Wanted: the male contact for a four-pole M12 plug on a sensing cable. Datum: the front face of the plastic floor that carries it, positive toward the mating side.

- Floor: glass-filled polyamide, 2.0 mm thick, solid below −1.0 mm; hole 1.69 mm +0.065/0. Pressed in from the front.
- Rear: takes a soldered 0.25 mm² core, then is buried in epoxy. The liquid must not pass the floor.
- Front: a plastic hole, 2.1 mm narrowing to 1.9 mm, ends in a shoulder at +10.7 mm with a 1.1 mm hole through it.
- The standard asks for a 1.0 mm pin. The mating socket's mouth lies at +14.7 mm when home, and at least 3.5 mm of pin must enter it.
- A protective shroud ends at +20.5 mm; stay at least 1 mm inside.
- 75 µA at up to 9 V, in damp air; no cable pull.
- 40,000 a year.

The pin only conducts and need not spring, so brass C260 will do. At 40,000 a year it is cold headed from 1.7 mm wire, which wastes almost no metal. Heading asks for a small bead and a cup under three widths deep, so the bead is 2 mm across and the solder cup 0.8 mm wide and 2.3 mm deep. Gold over nickel keeps the contact good at 75 µA.

The bead seats on the floor. Behind it, a barb 1.8 mm across bites into the solid plastic all round, which holds the pin and stops the epoxy. The barb's back is an undercut that heading cannot form, so it is rolled afterwards, together with the groove ahead of it.

The shank tapers to 1.0 mm, ending 0.2 mm short of the shoulder in front. It is too thick for the 1.1 mm hole there, so the pin cannot work out forward. From there it is 1.0 mm thick and reaches +19.0 mm: 4.3 mm into the socket, and 1.5 mm inside the shroud. A 0.4 mm radius at the tip guides it in.

The part in OpenSCAD (millimetres):

```openscad
// Pin. It stands on the rear end of its solder cup at z = 0, mating side up; the floor's front face, the brief's datum, is at z = 4.7.

$fn = 96;

PLAY = 0.2;                                     // behind the couplings, and ahead of the contacts
SCREW_FLOAT = 0.4;
PIN_D = 1;
PIN_R = 0.4;
SHROUD_DEPTH = 9;
PIN_SET_BACK = 1.5;
BARREL_L = 29.5;
SPIGOT_L = 4;
RING_L = 6;
SCREW_RIBS_L = 3.5;
SCREW_HEX_L = 2.5;
SCREW_NOSE_L = 8.05;
RING_LIP = 1;
SCREW_MOUTH = 10.45;
WELD_L = 3.5;
FLANGE_T = 1.3;
RIM_D = 10.7; RIM_L = 1.2;
RIM_SEAT = 50;                                              // degrees: the cone behind the rim, on which the screw's tip centres and pushes
ENTRY_L = 0.8;
SHANK_D = 1.7; TAIL_L = 4.7; BEAD_D = 2; BEAD_L = 0.8;      // the tail is pressed through the housing's floor, down to the bead
BARB_D = 1.8; BARB_Z = 3.5; BARB_L = 0.2;                   // bites all round into the floor, and keeps the resin from the mating side
GROOVE_D = 1.6; GROOVE_L = 0.4;                             // ahead of the barb, for the plastic that it pushes aside
CUP_D = 0.8; CUP_L = 2.3;                                   // solder cup for 0.25 mm2
FLANGE_Z = BARREL_L + SPIGOT_L;
RING_Z = FLANGE_Z + FLANGE_T + RING_LIP - RING_L;
COUPLING_Z = RING_Z + RING_L + PLAY;
CARRIER_Z = FLANGE_Z + FLANGE_T - WELD_L;
TAIL_Z = CARRIER_Z - TAIL_L;
SCREW_GRIP_L = SCREW_HEX_L + SCREW_RIBS_L;
SCREW_L = SCREW_GRIP_L + SCREW_NOSE_L;
RIM_OVERHANG = (RIM_D - SCREW_MOUTH) / 2 * tan(RIM_SEAT);   // the rim's cone runs on past the screw's mouth
SHROUD_END = COUPLING_Z + SCREW_L + SCREW_FLOAT + RIM_OVERHANG + RIM_L;
PIN_L = SHROUD_END - PIN_SET_BACK - TAIL_Z;
PIN_SHANK_L = SHROUD_END - SHROUD_DEPTH - ENTRY_L - PLAY - TAIL_Z;
CUP = [[0, CUP_L], [CUP_D, CUP_L], [CUP_D, 0], [SHANK_D - 0.2, 0], [SHANK_D, 0.2]];
BARB = [[SHANK_D, BARB_Z - BARB_L], [BARB_D, BARB_Z], [GROOVE_D, BARB_Z + GROOVE_L / 4],
        [GROOVE_D, BARB_Z + 3 * GROOVE_L / 4], [SHANK_D, BARB_Z + GROOVE_L]];
BEAD = [[SHANK_D, TAIL_L], [BEAD_D, TAIL_L], [BEAD_D, TAIL_L + BEAD_L], [SHANK_D, TAIL_L + BEAD_L]];
PIN_STEP = [[SHANK_D, PIN_SHANK_L - (SHANK_D - PIN_D)], [PIN_D, PIN_SHANK_L]];
PIN_TIP = [for (a = [0 : 360 / $fn : 90])
    [PIN_D - 2 * PIN_R * (1 - cos(a)), PIN_L - PIN_R * (1 - sin(a))]];


// Revolves an outline of [diameter, z] about z.
module turn(corners) {
    rotate_extrude()
        polygon([for (c = corners) [c[0] / 2, c[1]]]);
}


turn(concat(CUP, BARB, BEAD, PIN_STEP, PIN_TIP, [[0, PIN_L]]));
```
